A prosthetic elbow sits in a ball-shaped housing whose inner side, toward the wearer's body, must open for assembly and let the arm's wires out. Design the closing piece for that side. Z is the elbow axis, X points to the hand with the arm straight; sizes in mm.
- The housing ends at z 15.5. Its outline there is a half circle of radius 32.3 toward +X, running straight back to a plate at x −20.
- An aluminium cheek has its outer face at z 14.5, with M3 threads at (−13, ±10.5).
- A 14 mm axle turns through the piece.
- A metal strap of the forearm sweeps past at z 27.5.
- A bundle of four wires, about 3 mm thick, runs out at z 18.5 to a point on the forearm 47 mm from the axis. That point swings from −26° to 105°. The bundle is tied there along the forearm, at y −20 with the arm straight.
- Sleeves rub over it, and it takes light knocks. 40 a year.

The shape is doubly curved and nothing heavy rests on it, so I sinter it in PA12 and tumble it smooth for the sleeves. The wall is 2 mm. It continues the housing's outline from z 15.7 and rounds over with a 22 mm radius to a flat end at z 27, half a millimetre clear of the strap.

Two 8 mm posts reach down to the cheek. Countersunk M3 screws pass through them, so their heads lie flush and the pull goes into the posts, not the thin wall. The axle gets a 14.6 mm hole.

For the wires I cut the rim back to z 21.5 from −55° to 105°. With the housing's edge at 15.5 that leaves a slot 6 mm high. The tie leads the bundle in along the forearm, 20 mm beside the axis, so it crosses the rim asin(20 / 32.3) = 38° behind the forearm's own direction: from −38° to 93° over the swing of 131°. That keeps its middle at least 12°, or 6.8 mm, from the slot's ends, and the bundle can swing with the forearm without being pinched.

The part in build123d (millimetres):

```python
"""Ball lid."""

from math import cos, radians, sin
from build123d import *

def polar(r, angle, about=(0, 0)):
    return (about[0] + r * cos(radians(angle)), about[1] + r * sin(radians(angle)))


SEAM = -20
XY, XZ, YZ, CUT, KEEP = Plane.XY, Plane.XZ, Plane.YZ, Mode.SUBTRACT, Mode.INTERSECT
BALL_R, BALL_W, BALL_CORNER, BALL_WALL, BALL_SPLIT = 35, 54, 22, 2, 15.6
BALL_SCREWS = [(-13, -10.5), (-13, 10.5)]
CHEEK_Z = (8.5, 14.5)
AXLE_D = 14


def cornered(*points):
    """A polygon sketch through (u, v), with a radius where a third number gives one."""
    with BuildSketch() as sketch:
        with BuildLine():
            Polyline([p[:2] for p in points], close=True)
        make_face()
        for u, v, radius in (p for p in points if len(p) == 3):
            fillet(sketch.vertices().sort_by_distance((u, v, 0))[0], radius)
    return sketch.sketch


def prism(sketch, plane, start, end, mode=Mode.ADD):
    return extrude(plane.offset(start) * sketch, end - start, dir=plane.z_dir, mode=mode)


def block(x0, x1, y0, y1, z0, z1, radius=0, mode=Mode.ADD, plane=XY):
    corner = (radius,) if radius else ()
    return prism(cornered(*((x, y, *corner) for x, y in ((x0, y0), (x1, y0), (x1, y1), (x0, y1)))), plane, z0, z1, mode)


def rods(plane, spots, d, start, end, mode=Mode.ADD):
    with Locations(*(plane.location * Pos(u, v, (start + end) / 2) for u, v in spots)):
        Cylinder(d / 2, abs(end - start), mode=mode)


def holes(plane, spots, d, start=-60, end=60):
    rods(plane, spots, d, start, end, CUT)


def countersinks(plane, spots, d, top):
    """Seats for ISO 10642 heads, flush with the level top."""
    for u, v in spots:
        turned([(0, -0.72 * d), (0.4 * d, -0.72 * d), (1.12 * d + 0.5, 0.5), (0, 0.5)], Plane(plane.location * Pos(u, v, top)), CUT)


def turned(profile, plane=XY, mode=Mode.ADD):
    """Revolves (radius, height) about the plane's normal."""
    return revolve(plane.location * (XZ * cornered(*profile)), Axis(plane.origin, plane.z_dir), mode=mode)


def ball_shell(side, low, high):
    """The hollow elbow ball between two levels, with the posts that are screwed to the cheek on one side."""
    for inset, mode in ((0, Mode.ADD), (BALL_WALL, CUT)):
        r, half, corner = BALL_R - inset, BALL_W / 2 - inset, BALL_CORNER - inset
        section = cornered((0, -half), (-r, -half, corner), (-r, half, corner), (0, half))
        revolve(YZ * section, Axis.Z, 180, mode=mode)
        block(-r, r, -half, half, SEAM + 0.2, 0, corner, mode, YZ)
    block(-40, 40, -40, 40, low, high, mode=KEEP)
    rods(Plane(side), BALL_SCREWS, 8, CHEEK_Z[1], BALL_W / 2 - 0.6)
    countersinks(Plane(side), BALL_SCREWS, 3, BALL_W / 2)
    holes(XY, BALL_SCREWS, 3.3)
    holes(XY, [(0, 0)], AXLE_D + 0.6)


with BuildPart() as lid:
    ball_shell(Location(), BALL_SPLIT + 0.1, 40)
    prism(cornered((0, 0), polar(60, -55), (70, 0), (50, 50), polar(60, 105)), XY, BALL_SPLIT, 21.5, CUT)  # way out for the wires

result = lid.part
```
